A small vertical screw lift is mounted behind a sheet wall. One of these parts holds the guide rods' lower ends and the motor, another the rods' upper ends. Measure from the wall, midway between the rods.

- Wall: 1.2 mm sheet with 4.5 mm holes at x ±50, one row for each end.
- Rods: 8 mm ground steel at x ±42, 25 mm back. They must be parallel and firmly held.
- Motor: NEMA 17 under the lower end, axis at x 0, 25 mm back; 22 mm pilot and M3 threads on a 31 mm square. The 8 mm screw's top end also reaches into the upper end.
- A sliding 8 mm lock bolt passes at x 60, 39 mm back.
- A limit sensor with M3 screws sits under each end, at x -61, 15.5 and 34.5 mm back.
- If a sensor fails, the motor can push 400 N against either end.
- 400 a year, two in each lift.

The rods are parallel only if both ends have the same hole spacing. So I make one part that serves top and bottom, drilled the same way each time. The upper one simply leaves the motor's screw holes empty, and the screw's end runs free in the 22.5 mm pilot hole.

It is 6061 flat bar, 50 x 10 mm, sawn to 136 mm. The bar's own faces are good enough, so only drilling, reaming and tapping in two set-ups and anodising remain.

Rod holes are reamed to 7.97 mm, a 0.03 mm press on the 8 mm rods over the full 10 mm thickness. A drill alone would cut them too wide to grip. The lock bolt gets 8.5 mm and slides.

Two M4 threads in the front edge, 10 mm deep, take the wall's screws. In 10 mm of thickness they leave 3 mm of metal above and below. If the motor drives into the upper end, the rods hold it back: 200 N on each press fit's 251 mm² is 0.8 MPa, which friction carries.

The model, in build123d:

```python
"""Lift plate. The origin is the middle of its underside, 25 mm behind the wall, which lies toward -y; z is up."""

from math import radians, tan
from build123d import *

CUT = Mode.SUBTRACT
ON_FLOOR = (Align.CENTER, Align.CENTER, Align.MIN)
FORE = (0, -1, 0)
LIFT_PLATE, ROD_X, ROD_D, WALL_X, EYE_X = (136, 50, 10), 42, 8, 50, -61
EYE_HOLES = [(EYE_X, -9.5), (EYE_X, 9.5)]
MOTOR_HOLES = [(x, y) for x in (-15.5, 15.5) for y in (-15.5, 15.5)]  # NEMA 17
LOCK = (60, 14)
LOCK_D = 8


def seat(x, y, z, way):
    """A place on a face, with z along the way that a screw's head points."""
    return Plane((x, y, z), z_dir=way).location


def holes(places, d, reach=5):
    with Locations(*places):
        Cylinder(d / 2, 2 * reach, mode=CUT)


def rounds(*steps, mode=Mode.ADD):
    """Cylinders along z, each (diameter, from, to)."""
    for d, z0, z1 in steps:
        with Locations((0, 0, z0)):
            Cylinder(d / 2, z1 - z0, align=ON_FLOOR, mode=mode)


def drilled(places, d, deep, point=118):
    """Blind holes; deep is the depth of the full diameter."""
    with Locations(*places):
        rounds((d, -deep, 0), mode=CUT)
        if point < 180:
            with Locations(Location((0, 0, -deep), (180, 0, 0))):
                Cone(d / 2, 0, d / 2 / tan(radians(point / 2)), align=ON_FLOOR, mode=CUT)


def tapped(places, d, core, deep, more):
    drilled(places, core, deep + more)
    drilled(places, d, deep, 180)


high = LIFT_PLATE[2]
with BuildPart() as plate:
    Box(*LIFT_PLATE, align=ON_FLOOR)
    for places, d in (([(0, 0)], 22.5), ([(-ROD_X, 0), (ROD_X, 0)], ROD_D - 0.03), ([LOCK], LOCK_D + 0.5), (MOTOR_HOLES, 3.4), (EYE_HOLES, 3)):
        holes(places, d, high)
    tapped([seat(x, -LIFT_PLATE[1] / 2, high / 2, FORE) for x in (-WALL_X, WALL_X)], 4, 3.3, 10, 1.5)

result = plate.part
```
